This piece holds the shoulder drive of a small robot arm and ties it to the bracket beneath. Datum: centre of its front face, z toward the output, x down to the bracket.

The bracket has two ears 28.05 mm apart, which take the piece between z = 0 and -28, and a floor at x = 36.5. At x = 32, y = ±23 the front ear has 4.5 mm holes and the rear ear carries 4 mm dowels. Beyond the ears the bracket leaves a round room of 69 mm.

Inside go a ring gear and motor mount, 52 mm across, to z = -11.5, with three keys reaching radius 27.5 between the cap screws, and a rotor 49 mm across, to -27, whose 12 mm hub runs on to -28 and 10 mm shaft end to -29.5. A 43 mm board seats at -31.5 on three M2 screws at radius 18.3, at 60°, 180° and 296°. The leads of the motor and the output encoder pass back to it at 120°, along the wall. The front cap has six M3 screws on a 59 mm circle, from 30°. The rear cap, at -39, has a 52 mm spigot and four M3 on the same circle, at 30°, 150°, 210° and 330°. Ribbons 4.6 mm wide enter from the bracket's side at the rear.

Peak torque is 35 N m, in air up to 50 °C. We need 1,000 a year.

Torque comes in at the ring gear and must leave through the ears. I mill the piece from 6061, from both ends, which also gives the motor a good path for its heat.

A round body of 68 mm grows a lug 28 mm long and 60 mm wide, with flanks tangent to the round. Two M4 threads draw it against the front ear, and two dowels enter from the rear one. The lug ends 36.2 mm from the axis, 0.3 mm short of the bracket's floor. To sit on the floor as well would be one seat too many: the dowels have only 0.03 mm of play, and the 4.2 mm from dowel to lug end and the 4.5 mm from dowel to floor each vary by ±0.1 mm in ordinary milling. A lug of 36.5 mm could thus foul the floor by 0.2 mm and keep the dowels out. At 46 mm spacing the peak torque is a pair of forces of 35 / 0.046 = 760 N, or 61 MPa in a 4 mm dowel. A 3.3 mm hole runs on from each thread to its dowel, so a punch can drive the dowel out.

Inside, the wall is pocketed to 1.6 mm between 6.5 mm lands. The lands take the cap screws and hold the gear's keys; the pockets carry leads. A 2 mm bulkhead with a 13 mm hole separates motor and board, and lets the angle sensor see the shaft. A 5 mm notch in the rear edge admits the ribbons.

CAD program (build123d, mm):

```python
"""Shoulder housing."""

import math
from dataclasses import dataclass
from functools import cache
from build123d import *

lead = 0.3
slip = 0.03
pitch = {2: 0.4, 2.5: 0.45, 3: 0.5, 4: 0.7, 5: 0.8, 8: 0.75, 12: 1}  # M8 and M12 are the fine threads of panel parts
counterbore = {2: 4.2, 2.5: 5, 3: 6, 4: 7.5}
pin_d = 3


@dataclass(frozen=True)
class Size:
    name: str
    d: float  # outside of housing and gear cap
    ring_d: float  # seat of the ring gear
    rear_d: float  # seat of the rear cap
    stator_d: float
    stack_h: float
    bearing: tuple  # crossed roller: bore, outside
    module: float
    stages: tuple  # teeth of the sun and width of the planets, from the motor on
    screw: float
    screw_r: float
    out_screw: float
    out_r: float
    out_grip: float  # metal under the heads of the output screws
    pilot_d: float
    lug: tuple  # half length, half width and reach of the housing's lug
    lug_screw: tuple  # from the axis: along the lug, across it
    lug_pin: tuple  # diameter, length
    fork: float  # from the arm's middle to a cheek's inner face
    stop_h: float  # height of the hard stop on the gear cap
    well_d: float  # room of the harness spiral, in the idle cheek

    r = property(lambda s: s.d / 2)
    motor_d = property(lambda s: s.ring_d - 2)
    land = property(lambda s: s.screw + 3.5)
    pad_d = property(lambda s: s.bearing[0] + 4)
    stop_r = property(lambda s: (s.pad_d / 2 + stop_corner + 0.1, s.r - skin - 2))
    rim_r = property(lambda s: s.screw_r + counterbore[s.screw] / 2 + 0.1)  # wall of the harness loop's room
    tooth_r = property(lambda s: s.rim_r - stop_corner - lead)
    loop_z = property(lambda s: cap_h + s.stop_h + lead + loop_floor_t)
    rim_z = property(lambda s: s.loop_z + loop_room - running_gap)
    pitch_r = property(lambda s: s.module * ring_teeth / 2)
    gear_z = property(lambda s: carrier_z - web_t * (len(s.stages) - 1) - sum(width + 2 * planet_gap for _, width in s.stages))
    seat_z = property(lambda s: s.gear_z - disc_t)
    post_h = property(lambda s: stack_lift + s.stack_h + 1)
    hub_z = property(lambda s: -s.post_h - running_gap)
    motor_room = property(lambda s: stack_lift + s.stack_h + coil_h + bell_t + 2 * running_gap)
    magnet_z = property(lambda s: -s.motor_room - bulkhead_t)
    floor_z = property(lambda s: s.seat_z - s.motor_room)
    bay_z = property(lambda s: s.floor_z - bulkhead_t)
    board_z = property(lambda s: s.bay_z - board_lift)
    rear_z = property(lambda s: s.bay_z - bay_depth)
    ratio = property(lambda s: math.prod(1 + ring_teeth / teeth for teeth, _ in s.stages))


LARGE = Size("Large", d=68, ring_d=52, rear_d=52, stator_d=43, stack_h=10, bearing=(40, 51), module=0.4,
             stages=((12, 1.5), (30, 2), (42, 6)),
             screw=3, screw_r=29.5, out_screw=4, out_r=15, out_grip=5.5, pilot_d=16, lug=(14, 30, 36.2), lug_screw=(32, 23),  # the lug ends 0.3 short of the bracket's floor
             lug_pin=(4, 10), fork=29, stop_h=3.5, well_d=40)
ring_teeth = 108
planet_gap = 0.25
web_t = 1.5
cap_h, lip_t, roller_w, carrier_t, running_gap = 14.5, 2, 5, 3, 0.5
out_z = cap_h - lip_t  # the output bearing's face
roller_z = out_z - roller_w
carrier_z = roller_z - carrier_t
disc_t, bulkhead_t, board_lift, bay_depth = 2, 2, 2, 9.5
coil_h = 1.5
stack_lift = 2
bell_t = 1.5
skin, scallop_r, sensor_hole, way_w = 1.6, 3.5, 13, 5  # housing wall between the screw lands, and cable ways
way_arc = 10
six, between, rear_angles = range(30, 360, 60), range(0, 360, 60), (30, 150, 210, 330)
lead_angle = 120
stop_corner = 2.2
board_d = 43
board_r = 18.3
board_angles = (60, 180, 296)
ear_t = 4
loop_room = 5
loop_floor_t = 0.5
FLIP = Rot(180, 0, 0)


@dataclass(frozen=True)
class Holes:
    kind: str  # drill, flat (flat bottom), sink, ream or tap
    d: float
    places: list
    depth: float
    through: bool = False


def ring(radius, angles, z=0, down=False):
    return [Rot(0, 0, a) * Pos(radius, 0, z) * (FLIP if down else Pos()) for a in angles]


def spots(points, z, down=False):
    return [Pos(x, y, z) * (FLIP if down else Pos()) for x, y in points]


def sunk(places, depth):
    return [p * Pos(0, 0, -depth) for p in places]


def tapped(m, places, depth, through=False):
    return [Holes("tap", m, places, depth, through)]


def drilled(d, places, depth):
    return [Holes("drill", d, places, depth, True)]


def reamed(places, depth, through=False, play=slip, d=pin_d):
    """A dowel is pressed into one piece, and slips into the other with play."""
    return [Holes("ream", d + play, places, depth, through)]


def core_depth(row):
    """A blind thread is drilled three pitches deeper."""
    return row.depth + (0 if row.through else 3 * pitch[row.d])


UP, DOWN = (Align.CENTER, Align.CENTER, Align.MIN), (Align.CENTER, Align.CENTER, Align.MAX)


def cut_holes(rows):
    for row in rows:
        with Locations(*sunk(row.places, -lead)):
            if row.kind == "sink":
                Cone(0, row.depth + lead, row.depth + lead, align=DOWN, mode=Mode.SUBTRACT)
            else:
                Cylinder(row.d / 2, row.depth + lead, align=DOWN, mode=Mode.SUBTRACT)
            if row.kind == "tap" and not row.through:
                Cylinder((row.d - pitch[row.d]) / 2, core_depth(row) + lead, align=DOWN, mode=Mode.SUBTRACT)


def slab(sketch, z0, z1, mode=Mode.ADD, taper=0):
    extrude(Pos(0, 0, z0) * sketch, abs(z1 - z0), dir=(0, 0, z1 - z0), taper=taper, mode=mode)


def round_(d, z0, z1, mode=Mode.ADD, at=((0, 0),)):
    with Locations(*[(x, y, min(z0, z1)) for x, y in at]):
        Cylinder(d / 2, abs(z1 - z0), align=UP, mode=mode)


def seat(d, mouth, bottom):
    """A bore with a lead-in at its mouth."""
    round_(d, mouth, bottom, Mode.SUBTRACT)
    with Locations(Pos(0, 0, mouth) * (FLIP if bottom > mouth else Pos())):
        Cone(d / 2 - lead, d / 2 + lead, 2 * lead, align=DOWN, mode=Mode.SUBTRACT)


def polar(radius, angle):
    return radius * math.cos(math.radians(angle)), radius * math.sin(math.radians(angle))


def at_radius(sketch, radius):
    """The corners of a sketch that lie on a circle about its origin."""
    return [v for v in sketch.vertices() if abs(math.hypot(v.X, v.Y) - radius) < 1e-4
            and any(v in e.vertices() for e in sketch.edges().filter_by(GeomType.LINE))]


def wedge(start, end, reach=80):
    Polygon((0, 0), *[polar(reach, start + (end - start) * k / 6) for k in range(7)], align=None, mode=Mode.INTERSECT)


@cache
def scallops(s, angles):
    """The wall is pocketed between its screw lands; the pockets are the ways for the leads."""
    with BuildSketch() as one:
        Circle(s.r - skin)
        wedge(-30, 30)
        with PolarLocations(0, 2, -30, 120):
            Rectangle(2 * s.d, s.land, mode=Mode.SUBTRACT)
        fillet(at_radius(one, s.r - skin), scallop_r)
        Circle(s.motor_d / 2 - 1, mode=Mode.SUBTRACT)
    return Sketch([Rot(0, 0, a) * one.face() for a in angles])


def cable_slot(s, angle, width=way_w, inset=0):
    with BuildSketch() as slot:
        SlotArc(Edge.make_circle(s.r - skin - width / 2 - 0.4, start_angle=angle - way_arc, end_angle=angle + way_arc),
                width - 2 * inset)
    return slot.sketch


def motor_pockets(s, front=between, ways=(lead_angle,)):
    """Gear seat, motor room and bulkhead, the same in every housing."""
    seat(s.ring_d, 0, s.seat_z)
    round_(s.motor_d, 0, s.floor_z, Mode.SUBTRACT)
    slab(scallops(s, front), 0, s.floor_z, Mode.SUBTRACT)
    round_(sensor_hole, s.floor_z, s.bay_z, Mode.SUBTRACT)
    for angle in ways:
        slab(cable_slot(s, angle, 2 * scallop_r), s.floor_z, s.board_z, Mode.SUBTRACT)


def board_bay(s, pockets=between, notches=(), d=None, mouth=None):
    """The bay behind the bulkhead. Three pads, tied to the wall, carry the board; cables lie in notches (angle, width, depth)."""
    d = d or s.rear_d
    seat(d, mouth or s.rear_z, s.board_z)
    if pockets:
        slab(scallops(s, pockets), s.rear_z, s.board_z, Mode.SUBTRACT)
    board_floor(s, d)
    for angle, width, depth in notches:
        with Locations(*ring(s.r, [angle], s.rear_z)):
            Box(2 * (s.r - d / 2 + 1.5), width, depth, align=UP, mode=Mode.SUBTRACT)


def board_floor(s, d):
    with BuildSketch() as floor:
        Circle(d / 2 - 0.5)
        with Locations(*ring(board_r + 10, board_angles)):
            SlotCenterToCenter(20, 5, mode=Mode.SUBTRACT)
        fillet(at_radius(floor, d / 2 - 0.5), scallop_r if d > board_d + 4 else stop_corner)
    slab(floor.sketch, s.board_z, s.bay_z, Mode.SUBTRACT)


def housing_holes(s, rear=True):
    return [*tapped(s.screw, ring(s.screw_r, six), 8),
            *tapped(2, ring(board_r, board_angles, s.board_z, down=True), board_lift + bulkhead_t, through=True),
            *(tapped(s.screw, ring(s.screw_r, rear_angles, s.rear_z, down=True), 7) if rear else [])]


def lug_housing_holes(s):
    """A punch reaches each dowel through the thread opposite."""
    points, pin_depth = [(s.lug_screw[0], y) for y in (-s.lug_screw[1], s.lug_screw[1])], s.lug_pin[1] - ear_t + 1
    threads, = tapped(s.out_screw, spots(points, 0), 2 * s.out_screw + 1.5)
    pins = spots(points, -2 * s.lug[0], down=True)
    return [*housing_holes(s), threads, *reamed(pins, pin_depth, d=s.lug_pin[0]),
            *drilled(s.out_screw - pitch[s.out_screw], sunk(pins, pin_depth), 2 * s.lug[0] - pin_depth - core_depth(threads))]


s = LARGE

half, wide, reach = s.lug
touch = polar(s.r, math.degrees(math.atan2(wide, reach) + math.acos(s.r / math.hypot(wide, reach))))
with BuildPart() as housing:
    with BuildSketch() as outline:
        with BuildLine():
            Polyline(touch, (reach, wide), (reach, -wide), (touch[0], -touch[1]))
            ThreePointArc(touch, (-s.r, 0), (touch[0], -touch[1]))
        make_face()
        fillet(outline.vertices().group_by(Axis.X)[-1], 1)
    extrude(amount=2 * half, dir=(0, 0, -1))
    round_(s.d, -2 * half, s.rear_z)
    board_bay(s, notches=[(0, way_w, way_w)])
    motor_pockets(s)
    cut_holes(lug_housing_holes(s))

result = housing.part
```
